This wheel turns a conveyor's No. 40 roller chain (pitch 12.7 mm, rollers 7.92 mm, 7.95 mm between inner plates) back at the idler end, at 16.5 rpm, with the pitch lines of the two runs 89.24 mm apart. It runs on two 6004 bearings (20 × 42 × 12 mm) on a fixed axle, their facing sides 0.9 mm either side of the wheel's middle plane, between end plates 40 mm apart; plastic covers on the chain have roofs 6 mm outside the pins, and when the chain is slackened the rail and its wear strip come so close that everything outside the middle 10 mm of width must stay within 35 mm of the axis. If the return run jams, both strands pull with 1,345 N, or 2.7 kN on the wheel; the hall is dry, and the yearly need is 600.

A pitch circle of 89.24 mm means 22 teeth: 12.7 / sin(180° / 22). The wheel is turned from C45, its teeth are milled and it is blackened. At 16.5 rpm I leave the teeth unhardened.

The teeth are 7.2 mm wide, to enter between plates 7.95 mm apart, and narrow to 4.2 mm over the outer 6 mm to lead the chain on. The tip diameter of 96 mm stays under the cover roofs.

The hub is 66 mm across, which leaves 12 mm of steel round the bearings and keeps inside the 35 mm radius. At 28 mm wide it holds both bearings and stands 6 mm clear of each end plate.

The load keeps its direction while the outer rings turn, so a loose ring would creep. The seat is therefore 42 M7, on average a light press fit. It is one through bore, so both seats are in line. A circlip in a central groove, 44.5 mm across and 1.85 mm wide, stops both bearings. Each carries half of a jam, 1,345 N.

CAD program (CadQuery, mm):

```python
"""Idler sprocket."""

import math
import cadquery as cq

PITCH = 12.7
ROLLER_D = 7.92
TEETH = 22
TOOTH_W = 7.2
TIP_D = 96
TOOTH_TAPER = (6, 1.5)
FLANK_SWEEP = 16
PITCH_R = PITCH / 2 / math.sin(math.pi / TEETH)
IDLER_HUB_D = 66
IDLER_HUB_W = 28
HUB_FILLET = 1.5
IDLER_BEARING = (20, 42, 12, 27)  # 6004
LEAD_IN = 0.5
OUTER_RING_FIT = 0.01  # M7 seat: the outer rings turn under the load and are tight
BORE_CLIP_GROOVE = (44.5, 1.85)


def tooth_gap():
    """The ISO 606 gap for No. 40 chain that lies on +y: left flank, roller seat, right flank."""
    seat, flank = 0.505 * ROLLER_D, 0.12 * ROLLER_D * (TEETH + 2)
    seat_angle = 70 - 45 / TEETH
    a = math.radians(90 - seat_angle)
    # The left flank's centre lies on the line through the roller's centre and the end of the seat
    cx = -(seat + flank) * math.cos(a)
    cy = PITCH_R - (seat + flank) * math.sin(a)

    def flank_point(sweep):
        angle = a + math.radians(sweep)
        return cx + flank * math.cos(angle), cy + flank * math.sin(angle)

    root, middle, tip = [flank_point(s) for s in (0, FLANK_SWEEP / 2, FLANK_SWEEP)]
    return (
        cq.Workplane("XY")
        .moveTo(*tip)
        .threePointArc(middle, root)
        .threePointArc((0, PITCH_R - seat), (-root[0], root[1]))
        .threePointArc((-middle[0], middle[1]), (-tip[0], tip[1]))
        .close()
        .extrude(TOOTH_W, both=True)
    )


def toothed_wheel(hub_d, hub_w):
    taper_h, taper_w = TOOTH_TAPER
    tip_r, half_w = TIP_D / 2, TOOTH_W / 2
    wheel = (
        cq.Workplane("XZ")
        .polyline(
            [
                (0, -half_w),
                (tip_r - taper_h, -half_w),
                (tip_r, taper_w - half_w),
                (tip_r, half_w - taper_w),
                (tip_r - taper_h, half_w),
                (0, half_w),
            ]
        )
        .close()
        .revolve(360, (0, 0), (0, 1))
        .union(cq.Workplane("XY").cylinder(hub_w, hub_d / 2))
    )
    r, z = hub_d / 2 + 1, half_w + 1
    wheel = (
        wheel.edges(cq.selectors.BoxSelector((-r, -r, -z), (r, r, z), boundingbox=True))
        .fillet(HUB_FILLET)
        .faces("<Z or >Z")
        .edges()
        .chamfer(LEAD_IN)
    )
    gap = tooth_gap().val()
    gaps = cq.Workplane("XY").polarArray(0, 0, 360, TEETH).eachpoint(lambda loc: gap.moved(loc))
    return wheel.cut(gaps)


seat_d = IDLER_BEARING[1] - OUTER_RING_FIT
groove_d, groove_w = BORE_CLIP_GROOVE
# One seat for two 6004 bearings, which stop on a DIN 472 circlip in its middle
result = (
    toothed_wheel(IDLER_HUB_D, IDLER_HUB_W)
    .cut(cq.Workplane("XY").cylinder(2 * IDLER_HUB_W, seat_d / 2))
    .faces("<Z or >Z")
    .edges(cq.selectors.RadiusNthSelector(0))
    .chamfer(LEAD_IN)
    .cut(cq.Workplane("XY").cylinder(groove_w, groove_d / 2))
)
```
